Four copper contacts of a 240 V, 30 A busway unit are to be held apart on one insulating part.

Positions in mm: across from the unit's centre, along from the contacts' centreline, plus toward the line end.
- The contacts stand at -45.5, 0, 45.5 and 74 across. Each is an L of 2.5 strip, 24 wide, with 2.5 inside bend radius. Its foot lies on the box side, toward minus across.
- Spring fingers, already riveted on, make each contact 11.2 thick beyond the base.
- Each foot has two holes 10 from the upright's middle: at +6 for an M3 screw, at -6 for an M4 terminal screw. Their nuts (5.5 x 2.4 and 7 x 3.2) cannot be reached with a spanner later. The M4 nut bears on the foot.
- M4 studs come through at ±22.75 across, ±26 along.
- Room: 68 along, from -67 to 85 across.
- Dry indoor air, 40 °C. Build rate 1,000 a year.

The fingers are riveted on first, and at 11.2 mm they would not pass through a narrow closed slot. The four slots are therefore open at the line-end edge, and each contact slides in sideways.

The base is a flat plate of GPO-3 glass-polyester laminate, 148 x 66 x 6 mm. Routing it leaves no charred edge along which current could track, and a flat plate needs no mould.

- Slots are 7.5 mm wide. The contact's bend reaches 1.25 + 2.5 = 3.75 mm from its middle, exactly half that width, so the foot lies flat.
- Each slot's round end begins where the 24 mm strip stops, so the curve does not touch the bend.
- Pockets keep the nuts from turning. The M3 pocket is 5.8 mm wide and 3 mm deep, leaving 3 mm of laminate to clamp. The M4 pocket is 7.3 mm wide and goes right through, so its nut bears on the copper.
- Four 4.5 mm holes take the studs.

CAD program (CadQuery, mm):

```python
"""Stab base. Y runs across as in the brief, but plus X points away from the line end. The contacts' feet lie on the face at Z = 0."""

import cadquery as cq

M4_HOLE = 4.5
STAB_PITCH = 45.5
STAB_Y = [-STAB_PITCH, 0, STAB_PITCH, 74]  # the fourth is the neutral
STAB_PLATE, STAB_PLATE_Y, STAB_PLATE_T = (66, 148), 10, 6
STUDS = [(z, s * STAB_PITCH / 2) for z in (-26, 26) for s in (-1, 1)]
STAB_T = 2.5
STAB_W = 24
STAB_HOLES = (6, -10)
NUT_TRAPS = [(-STAB_HOLES[0], (7.2, 5.8), 3), (STAB_HOLES[0], (9, 7.3), STAB_PLATE_T)]  # place, size and depth for M3 and M4
M3_HOLE = 3.4

part = (
    cq.Workplane("XY")
    .box(*STAB_PLATE, STAB_PLATE_T, centered=(True, True, False))
    .edges("|Z")
    .fillet(3)
    .translate((0, STAB_PLATE_Y, 0))
    .faces(">Z")
    .workplane(origin=(0, 0, 0))
    .pushPoints([(STAB_W / 2 - STAB_PLATE[0] / 2, y) for y in STAB_Y])
    .slot2D(STAB_PLATE[0] + 3 * STAB_T, 3 * STAB_T)
    .cutThruAll()
    .pushPoints(STUDS)
    .circle(M4_HOLE / 2)
    .cutThruAll()
    .pushPoints([(-STAB_HOLES[0], y + STAB_HOLES[1]) for y in STAB_Y])
    .circle(M3_HOLE / 2)
    .cutThruAll()
)

for x, size, depth in NUT_TRAPS:
    trap = (
        cq.Workplane("XY", origin=(0, 0, STAB_PLATE_T - depth))
        .box(*size, depth, centered=(True, True, False))
        .edges("|Z")
        .fillet(2)
    )
    for y in STAB_Y:
        part = part.cut(trap.translate((x, y + STAB_HOLES[1], 0)))

result = part
```
